Everything the robot carries hangs on this flange, 150 kg with up to 1.25 kN m of bending and 1,025 N m of twist, and its front must be a tool face to ISO 9409-1: 200 mm across, a 100 mm H7 recess, and eleven M12 threads and a 12 mm dowel hole on a 160 mm circle. Measured back from that face, the turning reducer carrier it sits on begins at 28 mm, with a 110 mm outside diameter to centre on and twelve M8 threads on a 74 mm circle, while the reducer's fixed case begins at 35 mm. Crews need to see the joint's zero position with a gauge pin, and 1,000 flanges are made a year.

Tools are changed on these threads for years, so the flange is C45 steel, turned, drilled and blackened.

The twelve M8 screws pass twist by friction: 1,025 / 0.037 / 12 = 2.3 kN each, or 19 kN of clamping at a friction of 0.12. Bending adds 4 x 1,250 / (12 x 0.074) = 5.6 kN to the worst one. Together that is 25 kN, so the screws must be class 12.9, which clamp with about 29 kN when fully tightened; class 8.8 gives only 17 kN and would slip. Their heads sink to 17 mm, below the floor of the 8 mm recess, so a tool's spigot clears them, and 11 mm of steel stays underneath.

At the back a rim reaches 4 mm over the carrier and centres on its 110 mm diameter. It stops 3 mm short of the fixed case.

The rim is full diameter for 14 mm, then tapers to 176 mm. The M12 threads are 16 mm deep. A 6 mm hole in the rim, opposite the dowel, takes the gauge pin.

The part in CadQuery (millimetres):

```python
"""Tool flange."""

import math
import cadquery as cq

drill_point = 140
mark_diameter, mark_depth = 6, 6  # zero marks: a straight edge lies against two gauge pins, one in each link, when the axis stands at 0

carrier = 110
carrier_bolt_count, carrier_bolt_circle = 12, 74
carrier_bolt_clear, carrier_bolt_sink = 9, 15  # M8
carrier_seat_depth = 5
flange_diameter, flange_thickness, flange_back, flange_rim = 200, 28, 176, 14
flange_recess, flange_recess_depth, flange_sink = 100, 8, 17  # ISO 9409-1, 160 circle
flange_bolt_size, flange_bolt_pitch, flange_bolt_drill = 12, 1.75, 10.2
flange_bolt_count, flange_bolt_circle, flange_bolt_depth = 12, 160, 16
flange_dowel, flange_dowel_length = 12, 24


def turned(corners):
    """A body of revolution about Z through corners (r, z)."""
    return cq.Workplane("XZ").polyline(corners).close().revolve(360, (0, 0, 0), (0, 1, 0))


def point_length(d):
    return d / 2 / math.tan(math.radians(drill_point / 2))


def tapped(size, pitch, core, depth):
    """A tapped hole: the thread, the drilled hole past it, and the drill's point."""
    end = depth + 2 * pitch
    return turned([(0, 0), (size / 2, 0), (size / 2, -depth), (core / 2, -depth), (core / 2, -end), (0, -end - point_length(core))])


def reamed(d, depth):
    """A blind dowel hole, 1 mm deeper than the dowel, over its pilot hole."""
    pilot, end = d - 0.2, depth + 2
    return turned([(0, 0), (d / 2, 0), (d / 2, -depth - 1), (pilot / 2, -depth - 1), (pilot / 2, -end), (0, -end - point_length(pilot))])


def mark():
    """A zero mark: the hole for a gauge pin."""
    r = mark_diameter / 2
    return (
        cq.Workplane("XZ", origin=(-flange_diameter / 2, 0, -flange_rim / 2))
        .polyline([(-2, 0), (-2, r), (mark_depth, r), (mark_depth + point_length(mark_diameter), 0)])
        .close()
        .revolve(360, (0, 0, 0), (1, 0, 0))
    )


def tool_flange_profile():
    r, back, seat, recess, low = flange_diameter / 2, flange_back / 2, carrier / 2, flange_recess / 2, -flange_thickness - carrier_seat_depth + 1
    outer = [(back, low), (r, -flange_rim), (r, -1), (r - 1, 0)]
    inner = [(seat + 0.5, low), (seat, low + 0.5), (seat, -flange_thickness), (20, -flange_thickness), (20, -flange_recess_depth), (recess, -flange_recess_depth), (recess, -1), (recess + 1, 0)]
    return outer + inner[::-1]


# the first place on the flange's bolt circle holds the dowel
step = 360 / flange_bolt_count
tapped_holes = (
    cq.Workplane("XY")
    .polarArray(flange_bolt_circle / 2, step, 360 - 2 * step, flange_bolt_count - 1)
    .eachpoint(tapped(flange_bolt_size, flange_bolt_pitch, flange_bolt_drill, flange_bolt_depth).val(), useLocalCoordinates=True)
)
dowel_hole = reamed(flange_dowel, flange_dowel_length / 2).translate((flange_bolt_circle / 2, 0, 0))

result = (
    turned(tool_flange_profile())
    .copyWorkplane(cq.Workplane("XY"))
    .polarArray(carrier_bolt_circle / 2, 0, 360, carrier_bolt_count)
    .cboreHole(carrier_bolt_clear, carrier_bolt_sink, flange_sink)
    .cut(tapped_holes)
    .cut(dowel_hole)
    .cut(mark())
)
```
